A sensor reads the steering angle of each rover wheel from a small magnet on the end of a gearmotor shaft. Design the holder that joins magnet and shaft.

Heights are from the gearbox's top face, on the shaft's axis. The steel shaft is 11.97 mm across and ends 3 mm up. The magnet is a disc, 6 mm across and 2.5 mm thick, magnetised across its diameter. The sensor board's underside is at 10 mm, with the chip on it, and the magnet's face should be 2 to 3 mm below the board. Board posts leave a circle of 26 mm free.

The magnet must run on the shaft's axis, and steel close behind it would weaken its field. There is no load beyond slow turning, 100° each way. The housing is dry. Eight a year.

The holder must not be magnetic itself, so I turn it from 6061-T6 aluminium. It is a cap, 15 mm across, with a recess on each face.

The lower recess is 12 mm wide and 2.5 mm deep and fits over the shaft's end with 0.03 mm of play, which centres the cap. Its skirt stops 0.5 mm above the gearbox, so it cannot rub. The upper recess is 6.1 mm wide and 2 mm deep and centres the magnet, which stands 0.5 mm proud. Between them is a 2 mm floor that keeps the magnet off the steel.

The heights add up to 3 + 2 + 2.5 = 7.5 mm at the magnet's face. That leaves 2.5 mm to the board, in the middle of the range.

Both joints are glued. There is hardly any torque, and a set screw would need a thicker wall and could push the cap off centre. The outer edges are chamfered 0.5 mm.

CAD program (CadQuery, mm):

```python
"""Magnet cap. z = 0 is the shaft's end, 3 mm above the gearbox's top face."""

import cadquery as cq

EDGE = 0.5  # chamfers on the outer edges
DRIVE_D = 12
MAGNET_CAP_D = 15
CAP_SKIRT = 2.5
CAP_FLOOR = 2
CAP_POCKET = (6.1, 2)

CAP_TOP = CAP_FLOOR + CAP_POCKET[1]

cap = (
    cq.Workplane("XY", origin=(0, 0, -CAP_SKIRT))
    .circle(MAGNET_CAP_D / 2)
    .extrude(CAP_SKIRT + CAP_TOP)
    .edges("%CIRCLE")
    .chamfer(EDGE)
    .faces("<Z")
    .workplane()
    .hole(DRIVE_D, CAP_SKIRT)
    .faces(">Z")
    .workplane()
    .hole(*CAP_POCKET)
)

result = cap
```
